This part holds the propeller's duct on the stern of a small underwater vehicle and forms the duct's inlet. Stations run aft from the shoulder on the motor's nose where it seats; angles run from the top towards port.

- Nose: 25 mm across, 14 long, with three flats at 12 mm radius and radial M3 threads at 5.5, at 58.3°, 212.6° and 315.4°.
- Fairing in front: ends at 4.75, 43 mm outside, 36 mm bore, with a 7.5 mm round notch through its rim at each nose screw.
- Duct: 120.8 mm outside at 24, with a 114.9 mm socket from 24 to 32, then a 102 mm throat. Six countersunk M2.5 screws at 27.8, every 60° from 15°.
- Propeller: four blades, 100 mm; its 34 mm hub starts at 29.

Water must reach the blades freely. Allow the full 86 N of thrust on the duct. The part must centre the duct, with 1 mm round the blades. Sea water; 20 a year.

Hub, struts and a curved inlet in one piece would need a costly mould, and 20 a year don't pay for one. I have it sintered in PA12, which sea water doesn't corrode.

The bore is reamed to 25 mm, because the duct's centring depends on it. Seven struts, 4 mm thick, join hub and inlet. Against four blades, no two blades pass a strut at once. If the duct took all 86 N, each strut would carry 12 N. Over 40 mm that bends its 21.5 mm deep, round-edged root with about 1.8 MPa.

The inlet has a rounded lip and a bell that narrows to the 102 mm throat. Behind the lip a 114.4 mm spigot enters the duct with 0.25 mm a side. Six 3.5 mm holes in the spigot take threaded inserts.

Nylon creeps under a screw's head. The three nose screws therefore have 4.93 mm reamed holes for metal sleeves that stand on the flats, with sunk pockets above them.

The part in CadQuery (millimetres):

```python
"""Strut ring. z runs aft, and the shoulder where it seats, the brief's station 0, is at z = 458; +x is up and +y is to port."""

import cadquery as cq

PRINT_GAP = 0.25  # a side, round a sintered piece
LEAD_IN = 0.5
SLEEVE_L = 4.5
SLEEVE_FLANGE_T = 0.8
SLEEVE_SEAT_D = 4.93  # reamed in the nylon
FAIRING_X = 395
STRUT_X = 463
STRUT_R = 21.5
NOSE_X = (458, 472)
NOSE_D = 25
NOSE_FLAT_R = 12
SLOT_X = (397.5, 444)
FAIRING_END = STRUT_X - PRINT_GAP  # the strut ring seats on the motor's shoulder
FAIRING_INSIDE = [(29.5, FAIRING_X), (29.5, 428), (25, SLOT_X[1]), (21.5, 455), (18, NOSE_X[0]), (18, FAIRING_END)]  # the bore of the fairing in front: radius and station
STRUTS, STRUT_FIRST, STRUT_T = 7, 84, 4
STRUT_COLLAR, STRUT_HUB_R, STRUT_END = (21, 465), 17, 486
STRUT_ROOT, STRUT_TIP = (15, 463.4), (56.8, 476.3)  # the leading edge: radius and station
NOSE_SCREW_X, NOSE_SCREW_SEAT, NOSE_POCKET_D = 463.5, NOSE_FLAT_R + SLEEVE_L, 7.5
NOSE_ANGLES = [STRUT_FIRST + (k - 0.5) * 360 / STRUTS for k in (0, 3, 5)]  # midway between struts
INLET_X = 474
INLET_R = 61.3
LIP_R = 2
DUCT_X = 482
DUCT_R = 60.4
THROAT_R = 51
THROAT_X = (490, 514)
BELL_ARC = 21
DUCT_SPIGOT_R = 57.2
DUCT_SCREW_X = 485.8
DUCT_INSERT_L = 4
DUCT_ANGLES = [15 + 60 * k for k in range(6)]


def bored(body, r, z, angles, d, depth, above=0.1):
    """Radial holes round the axis, sunk inward from radius r."""
    tool = cq.Workplane("YZ", origin=(r - depth, 0, z)).circle(d / 2).extrude(depth + above)
    for a in angles:
        body = body.cut(tool.rotate((0, 0, 0), (0, 0, 1), a))
    return body


def sleeve_seats(body, r, z, angles, pocket_d, above, depth=SLEEVE_L):
    """Under each screw's head: a pocket down to the sleeve's flange, and the hole that the sleeve is pressed in."""
    body = bored(body, r, z, angles, pocket_d, SLEEVE_FLANGE_T, above)
    return bored(body, r, z, angles, SLEEVE_SEAT_D, depth)


bore_r, spigot_r, lip_x = NOSE_D / 2, FAIRING_INSIDE[-1][0] - PRINT_GAP, INLET_X + LIP_R

hub = (
    cq.Workplane("XZ")
    .polyline([
        (spigot_r - LEAD_IN, NOSE_X[0]),
        (spigot_r, NOSE_X[0] + LEAD_IN),
        (spigot_r, STRUT_X),
        (STRUT_R, STRUT_X),
        STRUT_COLLAR,
        (STRUT_HUB_R, STRUT_COLLAR[1]),
        (STRUT_HUB_R, STRUT_END),
        (bore_r, STRUT_END),
        (bore_r, NOSE_X[0] + LEAD_IN),
        (bore_r + LEAD_IN, NOSE_X[0]),
    ])
    .close()
    .revolve(360, (0, 0, 0), (0, 1, 0))
)

inlet = (
    cq.Workplane("XZ")
    .moveTo(INLET_R - LIP_R, INLET_X)
    .radiusArc((INLET_R, lip_x), -LIP_R)
    .lineTo(DUCT_R, DUCT_X)
    .lineTo(DUCT_SPIGOT_R, DUCT_X)
    .lineTo(DUCT_SPIGOT_R, THROAT_X[0] - LEAD_IN)
    .lineTo(DUCT_SPIGOT_R - LEAD_IN, THROAT_X[0])
    .lineTo(THROAT_R, THROAT_X[0])
    .radiusArc((INLET_R - 1.7 * LIP_R, INLET_X + 0.3 * LIP_R), -BELL_ARC)
    .radiusArc((INLET_R - LIP_R, INLET_X), -LIP_R)
    .close()
    .revolve(360, (0, 0, 0), (0, 1, 0))
)

(root_r, root_nose), (tip_r, tip_nose) = STRUT_ROOT, STRUT_TIP
strut_tail = STRUT_END - LEAD_IN
strut = (
    cq.Workplane("YZ", origin=(root_r, 0, 0))
    .moveTo(0, (root_nose + strut_tail) / 2)
    .slot2D(strut_tail - root_nose, STRUT_T, 90)
    .workplane(offset=tip_r - root_r)
    .moveTo(0, (tip_nose + strut_tail) / 2)
    .slot2D(strut_tail - tip_nose, STRUT_T, 90)
    .loft(ruled=True)
)

ring = hub.union(inlet)
for k in range(STRUTS):
    ring = ring.union(strut.rotate((0, 0, 0), (0, 0, 1), STRUT_FIRST + k * 360 / STRUTS))

ring = sleeve_seats(ring, NOSE_SCREW_SEAT, NOSE_SCREW_X, NOSE_ANGLES, NOSE_POCKET_D, STRUT_R - NOSE_SCREW_SEAT + 1, SLEEVE_L + 1)
ring = bored(ring, DUCT_SPIGOT_R, DUCT_SCREW_X, DUCT_ANGLES, 3.5, DUCT_INSERT_L + LEAD_IN)  # M2.5 inserts

result = ring
```
